- Carries 100 A from a battery module's socket to its first cell.
- Datum: the M6 bolt axis on the socket's lug, at the lug's top face; x to the right, y to the rear, z up.
- The lug ends at y 8. Its position varies by up to 1.5 mm in y.
- Cell pole: aluminium, 16 mm across, facing up at (122.5, 98.3, 48.5). The conductor is laser welded to it, and the weld has to be aimed.
- An earthed plate crosses at y 53 to 71, its top at z 33.5. The earthed lid's underside is at z 60.3. Keep 8 mm of air to both.
- Another live link begins at y 84, between x 11 and 40, on the pole's level.
- The bolt is undone when the module is repaired.
- 48,000 a year.

The pole is aluminium and is welded, so the bar is aluminium 1350, which conducts well and welds without a brittle copper joint. At 24 × 2.28 mm it has 55 mm² and carries 1.8 A/mm²; beside the bolt slot it is 2.5.

From the lug the bar rises at y 13 to 15, just behind the lug's end and 38 mm before the earthed plate. On the pole's level it crosses in a lane from y 52 to 76. There it lies 15 mm over the plate, 9.5 mm under the lid and 8 mm short of the next link. Then it turns back to the pole. Crossing farther back, level with the pole, would run into that link.

The bolt hole is a slot with 3 mm of play in y. A 4 mm hole over the pole shows the welder its centre.

At 48,000 a year the flat shape is blanked in a die and then cranked with two bends. Nickel plating keeps oxide from the bolted face.

The part in OpenSCAD (millimetres):

```openscad
// Minus end bar. The origin lies 27 mm before the brief's datum and 71.5 mm below it:
// y counts from the back of the module's front panel, z from the module's underside.

$fn = 96;

MEDIUM = 1.52;
LUG_HOLE = 6.4;
LUG_PLAY = 3;  // the bolt hole is a slot, longer by this in y
MODULE_H = 133;
MINUS_X = -160;
LUG_Y = 27;
LUG_T = 10;
LUG_Z = (MODULE_H + LUG_T) / 2;
CELL_W = 160;
CELL_T = 50;
CELL_H = 116;
POLE_H = 2;
POLE_PITCH = 97;
ROW_CELLS = 8;
ROW_GAP = 12;
LINER_T = 0.5;
CELL_GAP = 2.2;
CELL_PITCH = CELL_T + CELL_GAP;
ROW_X = (CELL_W + ROW_GAP) / 2;
STACK_Y = 308;
CELL_Y = [for (k = [0 : ROW_CELLS - 1]) STACK_Y + (k - (ROW_CELLS - 1) / 2) * CELL_PITCH];
CELL_Z = MEDIUM + LINER_T;
POLE_Z = CELL_Z + CELL_H + POLE_H;
INNER_X = ROW_X - POLE_PITCH / 2;
LINK_END = 14;
SIGHT_HOLE = 4;
END_BAR_W = 24;
END_BAR_T = 2.28;
END_BAR_DROP_Y = 42;
MINUS_LANE_Y = 91;

reach = -INNER_X - MINUS_X;
lane = MINUS_LANE_Y;
half = END_BAR_W / 2;
knee = END_BAR_DROP_Y + 4;
end = CELL_Y[0] + LINK_END;
corner_r = 3;
eps = 0.01;

function arc(c, r, from, to, n = $fn / 4) =
    [for (i = [0 : n]) let (a = from + (to - from) * i / n) c + r * [cos(a), sin(a)]];

// The section of the sheet in y and z: bends have the inside radius t.
module folded(t) {
    low = [END_BAR_DROP_Y - 2 * t, LUG_Z + 2 * t];
    high = [END_BAR_DROP_Y + t, POLE_Z - t];
    polygon(concat(
        [[LUG_Y - 9, LUG_Z]],
        arc(low, 2 * t, -90, 0),
        arc(high, t, 180, 90),
        [[knee + eps, POLE_Z], [knee + eps, POLE_Z + t]],
        arc(high, 2 * t, 90, 180),
        arc(low, t, 0, -90),
        [[LUG_Y - 9, LUG_Z + t]]
    ));
}

// The flat bar over the cells, square at the knee and round at all other corners.
module plan() {
    start = knee - 3 * corner_r;
    difference() {
        offset(r = corner_r) offset(delta = -corner_r)
            offset(r = -corner_r) offset(delta = corner_r)
                polygon([
                    [-half, start], [half, start], [half, lane - half], [reach + half, lane - half],
                    [reach + half, end], [reach - half, end], [reach - half, lane + half], [-half, lane + half]
                ]);
        translate([-half - 1, start - 1])
            square([END_BAR_W + 2, knee - start + 1]);
    }
}

// Slot along y for an M6 bolt, in a bar that lies on z.
module lug_slot(y, z, t) {
    translate([0, y, z - eps])
        linear_extrude(t + 2 * eps)
            hull()
                for (s = [-1, 1])
                    translate([0, s * LUG_PLAY / 2])
                        circle(d = LUG_HOLE);
}

difference() {
    union() {
        rotate([90, 0, 90])
            linear_extrude(END_BAR_W, center = true)
                folded(END_BAR_T);
        translate([0, 0, POLE_Z])
            linear_extrude(END_BAR_T)
                plan();
    }
    lug_slot(LUG_Y, LUG_Z, END_BAR_T);
    translate([reach, CELL_Y[0], POLE_Z - eps])
        cylinder(d = SIGHT_HOLE, h = END_BAR_T + 2 * eps);
}
```
